Design the link between shoulder and elbow of a 10 kg robot arm, 300 a year.

Two parallel joints, 610 mm apart, meet it from its inner side. The shoulder's disc is Ø170.9, with eight M6 threads and a Ø6 dowel on Ø158. The elbow's is Ø110.9, with eight M4 threads and a Ø4 dowel on Ø102; its face lies 78 mm further inward. Each end also needs a smooth ring for a rubbing seal, 37.5 mm inward of the disc's face at the shoulder and 26.5 mm at the elbow. The lips run on Ø174 and Ø114. With the arm upright, each dowel stands straight above its joint's axis, midway between two threads. A Ø4 gauge pin, which sets the joint's zero, lies half in a groove at the edge of each ring: its middle is 89.8 mm below the shoulder axis, and 66.8 mm behind the elbow's.

A Ø16 cable bundle runs from joint to joint. A plug block, 44 × 62 × 28 mm on two M4 screws 74 mm apart, sits 275 mm from the shoulder axis. Fitters must reach both; whatever closes the link follows your pattern. The cables carry 200 V, so the link needs an M4 earth screw.

Worst loads are 738 N·m in bending at the shoulder, or 738 N·m of twist. Coolant spray must stay out.

Cables that must be laid in and reached call for an open side, while the twist calls for a closed section. I make the link a tray, 46 mm deep, that a structural cover closes. It is sand cast in A356-T6 with 6 mm walls, about 5 mm round the hubs and, once bored, about 4 mm round the shoulder's disc. The tray leans inward by 6.75°, which takes up most of the step between the two joints.

Both disc sockets open the same way, so they are milled in one set-up and their axes come out parallel. A zigzag of ribs, 5 mm thick and 13 mm high, stiffens the floor below the cables.

Twenty-one M5 threads hold the cover, and ten Ø8 holes take spring pins against shear. With a domed cover some 30 mm high, the middle of the walls encloses about 8,000 mm² at the narrowest place. Then 738,000 / 16,000 = 46 N/mm, or 5.2 kN a pin at 112 mm pitch. In a hole 10 mm deep that presses with about 65 MPa.

The bosses round the hubs run down to the flanges, which feed them as the casting freezes.

The model, in FreeCAD:

```python
"""Upper arm. The origin is on the shoulder axis (J2), 234 mm inward of its disc's face; x points ahead, y outward, z toward the elbow (J3)."""

import math
import FreeCAD as App
import Part
from FreeCAD import Vector

UPPER_ARM = 610
J2_SEAM = 195
J3_SEAM = 128
SEAM = 1.5  # gap between two links, closed by a face seal
MARK_D, MARK_DEPTH, MARK_L = 4, 1.2, 6  # the zero mark on each side of a seam
DRAFT = 1.2
LEAD_IN = 0.5
BARREL_R = 89
ARM_SLANT, ARM_RIM, ARM_DEPTH = 6.75, 269, 46
ARM_HUB_R, ARM_WAIST = (90, 67.5), ((200, 73), (430, 65))
ARM_BACK = ((-0.2, 0.1), (0, 0.6), (0.2, 1.1), (0.4, 1.6), (0.58, 2.2), (0.74, 3), (0.87, 4.8), (0.96, 8.5), (1, 14))  # share of the depth, set-back from the edge
ARM_SCREW_R, ARM_SCREW_ROWS = (79, 58), ((57, 76), (114, 71), (227, 61.5), (338, 57), (450, 55), (562, 56))
ARM_WALL = 6
ARM_BOSS_R = 7.5
ARM_BOSS_H = 17
ARM_RIB = 5
ARM_RIB_H = 13
ARM_COLUMN_R, BACK_FACE_W = 7, 3  # under the bosses round the hubs; the groove that faces a flange's back for the screw heads
ARM_RIB_NODES, ARM_CLIPS, ARM_CABLE_DEPTH, ARM_EARTH_AT = (95, 185, 275, 365, 455, 545), (185, 365, 500), 14, (335, 34)
ARM_PIN_ROWS = [(u - 15, v - 1.5) for u, v in ARM_SCREW_ROWS[1:]]
ELBOW_R = 66
PITCH = {3: 0.5, 4: 0.7, 5: 0.8, 6: 1, 7: 1, 12: 1.75}
CLEAR = {3: 3.4, 4: 4.5, 5: 5.5, 6: 6.6, 12: 13.5}
CAP_HEAD = {3: (5.5, 2.5), 4: (7, 3), 5: (8.5, 4), 6: (10, 5), 12: (18, 10)}  # across, key
SHEAR_PIN = {4: (12, 6, 0.7), 8: (20, 10, 1.5)}  # coiled spring pins, ISO 8750, in drilled H12 holes: length, depth in the link, wall


class Size:
    """A hollow strain wave unit with its crossed-roller bearing, and the torque sensor disc on it."""

    def __init__(self, d, pcd, m, length, disc_t, hub_r, spoke, rim_screws):
        self.d = d  # flange
        self.pcd = pcd  # bolt circle of the flange, and of the disc's rim
        self.m = m  # all of its screws
        self.length = length  # to the output face
        self.disc_t = disc_t
        self.hub_r = hub_r  # where the spokes begin
        self.spoke = spoke  # their length
        self.rim_screws = rim_screws


S25 = Size(110, 102, 4, 38, 12, 42, 5, 8)
S40 = Size(170, 158, 6, 55, 18, 66, 8, 8)
DISC_OVER = 1
F85_CAN = (92, 5, -73)  # outside, flange thickness, back z
ARM_COUPLER_AT, ARM_COUPLER_EARS = 275, 74
ARM_BUNDLE = 16  # the harness, where clips and clamps hold it
CLIP_ARM = {ARM_BUNDLE: 15}  # from its middle to the clip's screw


def pos(x, y, z):
    return App.Placement(Vector(x, y, z), App.Rotation())


def side(y, x=0, z=0):
    """A plane across the arm's hinges, looking to the left: its x is the link's z, its y the link's x."""
    return App.Placement(Vector(x, y, z), App.Rotation(Vector(0, 0, 1), Vector(1, 0, 0), Vector(0, 1, 0), "ZXY"))


def polar(r, angle):
    return r * math.cos(math.radians(angle)), r * math.sin(math.radians(angle))


def circle(r, count):
    """Points of a bolt circle, astride the x axis."""
    return [polar(r, 180 / count + k * 360 / count) for k in range(count)]


def both(rows):
    return [(u, s * v) for u, v in rows for s in (1, -1)]


class Joint:
    def __init__(self, size, out, end_z, flange, barrel, mark):
        self.size = size
        self.out = out  # the joint's frame in the driven link
        self.end_z = end_z
        self.flange = flange  # thickness of the driven link's flange
        self.barrel = barrel  # radius at the seam
        self.mark = mark  # the side of the holder that the zero mark is on
        self.rim_z = size.length + size.disc_t


SINKS = (14, 34, 27, 25, 4, 24)
Y2 = J2_SEAM - SINKS[1]
Y3 = J3_SEAM - SINKS[2] + F85_CAN[1]
J2 = Joint(S40, side(Y2), SINKS[1], 12, BARREL_R, Vector(0, 0, -1))
J3 = Joint(S25, side(Y3, 0, UPPER_ARM), SINKS[2] - F85_CAN[1], 10, ELBOW_R, Vector(-1, 0, 0))
ARM_FACE = App.Placement(Vector(0, ARM_RIM, 0), App.Rotation(Vector(1, 0, 0), ARM_SLANT) * side(0).Rotation)
ARM_SPAN = UPPER_ARM / math.cos(math.radians(ARM_SLANT))
SLOPE = math.tan(math.radians(DRAFT))
BIG = 1000  # reaches past any piece
FLIP = App.Placement(Vector(0, 0, 0), App.Rotation(Vector(1, 0, 0), 180))


class Holes:
    """Holes that go down from a plane. kind: "clear", "flat", "blind", "reamed" or "tapped" (blind)."""

    def __init__(self, plane, points, d, depth, kind="clear"):
        self.plane, self.points, self.d, self.depth, self.kind = plane, points, d, depth, kind
        pitch = PITCH.get(d, 0)
        # Diameter of the drill.
        self.core = round(d - {"tapped": pitch, "reamed": 0.1 if d < 5 else 0.2}.get(kind, 0), 2)
        # Depth of the full diameter of the drill.
        self.drilled = depth + {"tapped": 3 * pitch, "reamed": 1}.get(kind, 0)

    def places(self):
        return [self.plane * pos(u, v, 0) for u, v in self.points]


def spun(profile, plane):
    """A solid of revolution from (radius, z) corners."""
    face = Part.Face(Part.makePolygon([Vector(r, 0, z) for r, z in profile + profile[:1]]))
    return face.revolve(Vector(0, 0, 0), Vector(0, 0, 1), 360).transformed(plane.toMatrix())


def rod(plane, r, z0, z1, r1=None):
    solid = Part.makeCone(r, r1, z1 - z0) if r1 else Part.makeCylinder(r, z1 - z0)
    return solid.transformed((plane * pos(0, 0, z0)).toMatrix())


def slab(plane, x, y, z):
    box = Part.makeBox(x[1] - x[0], y[1] - y[0], z[1] - z[0], Vector(x[0], y[0], z[0]))
    return box.transformed(plane.toMatrix())


def drill(shape, *groups):
    for h in groups:
        profile = [(0, 0), (h.d / 2, 0), (h.d / 2, -h.depth)]
        if h.kind in ("tapped", "reamed", "blind"):
            r = h.core / 2
            if h.kind != "blind":
                profile += [(r, -h.depth), (r, -h.drilled)]
            profile.append((0, -h.drilled - r * math.tan(math.radians(20))))
        else:
            profile.append((0, -h.depth))
        shape = shape.cut([spun(profile, place) for place in h.places()])
    return shape


def egg(a, b, r):
    """The outline round two circles: two arcs and their tangents."""
    a, b = Vector(a[0], a[1], 0), Vector(b[0], b[1], 0)
    way = (b - a).normalize() * r
    left = Vector(-way.y, way.x, 0)
    return Part.Wire([Part.Arc(a + left, a - way, a - left).toShape(), Part.LineSegment(a - left, b - left).toShape(),
                      Part.Arc(b - left, b + way, b + left).toShape(), Part.LineSegment(b + left, a + left).toShape()])


def zero_mark(j):
    """Half of a groove across the seam: at the joint's zero a gauge pin lies in both halves."""
    face = j.out * pos(0, 0, j.end_z + SEAM) * FLIP
    at = face.inverse().multVec(face.Base + j.mark * (j.barrel + MARK_D / 2 - MARK_DEPTH))
    return Holes(face, [(at.x, at.y)], MARK_D, MARK_L, "flat")


def socket_profile(j):
    """The pilot bore for a sensor disc, and the opening in the flange that its rim is bolted to."""
    r, hole, mouth, back = (j.size.d + DISC_OVER) / 2, j.size.hub_r + j.size.spoke, j.end_z + SEAM, j.rim_z + j.flange + 0.5
    return [(0, mouth), (r + LEAD_IN, mouth), (r, mouth + LEAD_IN), (r, j.rim_z), (hole, j.rim_z), (hole, back), (0, back)]


def socket_holes(j):
    """The rim screws, and the dowel that clocks the link."""
    face, s = j.out * pos(0, 0, j.rim_z) * FLIP, j.size
    return [Holes(face, circle(s.pcd / 2, s.rim_screws), CLEAR[s.m], j.flange + 0.2),
            Holes(face, [(s.pcd / 2, 0)], s.m, min(s.m + 1, j.flange - 3), "reamed")]


def socket_for(shape, j):
    return drill(shape.cut(spun(socket_profile(j), j.out)), *socket_holes(j), zero_mark(j))


def heads_r(j):
    """How far the back of a driven link's flange is faced for the heads of the rim screws."""
    return (j.size.pcd + CAP_HEAD[j.size.m][0]) / 2 + 0.3


def socket_metal(j, r):
    return rod(j.out, r, j.end_z - 60, j.rim_z + j.flange)


ARM_HOLES = Holes(ARM_FACE, [*(polar(ARM_SCREW_R[0], a) for a in (90, 135, 180, 225, 270)), *both(ARM_SCREW_ROWS),
                             *((ARM_SPAN + u, v) for u, v in (polar(ARM_SCREW_R[1], a) for a in (-88, -37, 37, 88)))], 5, 11, "tapped")
ARM_PINS = Holes(ARM_FACE, both(ARM_PIN_ROWS), 8, SHEAR_PIN[8][1], "blind")  # for the pins that take the shear between the link and its cast cover
ARM_DECK = ARM_FACE * pos(0, 0, -ARM_CABLE_DEPTH - 1)  # the tops of the bosses for clips, coupler and earth
ARM_DECK_HOLES = [Holes(ARM_DECK, points, 4, 9, "tapped") for points in (
    [(u, CLIP_ARM[ARM_BUNDLE]) for u in ARM_CLIPS], both([(ARM_COUPLER_AT, ARM_COUPLER_EARS / 2)]), [ARM_EARTH_AT])]


def spline(points, ways):
    curve = Part.BSplineCurve()
    curve.interpolate(Points=points, InitialTangent=ways[0], FinalTangent=ways[1])
    return curve.toShape()


def arm_outline(inset=0):
    r2, r3 = (r - inset for r in ARM_HUB_R)
    a, b = Vector(*polar(r2, 86.5), 0), Vector(ARM_SPAN, 0, 0) + Vector(*polar(r3, 91.5), 0)
    flank = [a, *(Vector(u, v - inset, 0) for u, v in ARM_WAIST), b]
    ways = [Vector(*polar(1, -3.5), 0), Vector(*polar(1, 1.5), 0)]
    flip = lambda p: Vector(p.x, -p.y, 0)
    return Part.Wire([Part.Arc(flip(a), Vector(-r2, 0, 0), a).toShape(), spline(flank, ways),
                      Part.Arc(b, Vector(ARM_SPAN + r3, 0, 0), flip(b)).toShape(),
                      spline([flip(p) for p in flank[::-1]], [flip(w) * -1 for w in ways[::-1]])])


def tray(wall=0):
    """The arm between its hubs, reaching a little past the cover's face."""
    outlines = [arm_outline(inset + wall).transformed((ARM_FACE * pos(0, 0, -share * (ARM_DEPTH - wall))).toMatrix())
                for share, inset in ARM_BACK]
    body = Part.makeLoft(outlines, True, False, False, 8)
    return body.common(slab(App.Placement(), (-BIG, BIG), (0, BIG), (8, UPPER_ARM - 8)))


def arm_bosses(r, z0, z1):
    """One round each cover screw; it is drawn out to an oval where a shear pin stands beside the screw."""
    pins = dict(zip(both(ARM_SCREW_ROWS[1:]), ARM_PINS.points))
    foot = (ARM_FACE * pos(0, 0, z0)).toMatrix()
    oval = lambda p: Part.Face(egg(pins[p], p, r)).extrude(Vector(0, 0, z1 - z0)).transformed(foot)
    return [oval(p) if p in pins else rod(place, r, z0, z1) for p, place in zip(ARM_HOLES.points, ARM_HOLES.places())]


def arm_skin():
    skin = tray()
    for j, r in zip((J2, J3), ARM_HUB_R):
        skin = skin.fuse(rod(j.out, r - 1, j.end_z + SEAM, j.end_z + SEAM + 100, r - 1 + 100 * SLOPE)).removeSplitter()
    return skin


def arm_room():
    floor = ARM_WALL - ARM_DEPTH
    room = tray(ARM_WALL)
    for j, r in zip((J2, J3), ARM_HUB_R):
        room = room.cut(socket_metal(j, r + 1))
        room = room.fuse(rod(j.out, r - 5, j.rim_z + j.flange, j.end_z + SEAM + 100)).removeSplitter()
    room = room.cut(arm_bosses(ARM_BOSS_R, -ARM_BOSS_H, 40))
    hub_bosses = [place for p, place in zip(ARM_HOLES.points, ARM_HOLES.places()) if p not in both(ARM_SCREW_ROWS)]
    room = room.cut([rod(place, ARM_COLUMN_R, -ARM_DEPTH, 0) for place in hub_bosses])  # these run down to the flanges, which feed them as the casting freezes
    for k, (a, b) in enumerate(zip(ARM_RIB_NODES, ARM_RIB_NODES[1:])):  # a zigzag of ribs
        angle = math.degrees(math.atan2((-1) ** k * 2 * ARM_WAIST[1][1], b - a))
        middle = App.Placement(Vector((a + b) / 2, 0, 0), App.Rotation(Vector(0, 0, 1), angle))
        room = room.cut(slab(ARM_FACE * middle, (-100, 100), (-ARM_RIB / 2, ARM_RIB / 2), (floor - 1, floor + ARM_RIB_H)))
    room = room.cut([rod(place, 7, floor + ARM_CABLE_DEPTH, 0, 5) for h in ARM_DECK_HOLES for place in h.places()])
    return room.removeSplitter()


arm = arm_skin().common(slab(ARM_FACE, (-BIG, BIG), (-BIG, BIG), (-BIG, 0)))
arm = arm.cut(arm_room())
for j in (J2, J3):
    arm = socket_for(arm, j)
    back = j.rim_z + j.flange
    arm = arm.cut(rod(j.out, heads_r(j), back, back + BACK_FACE_W))
arm = drill(arm, ARM_HOLES, ARM_PINS, *ARM_DECK_HOLES)

result = arm.removeSplitter()
Part.show(result)
```
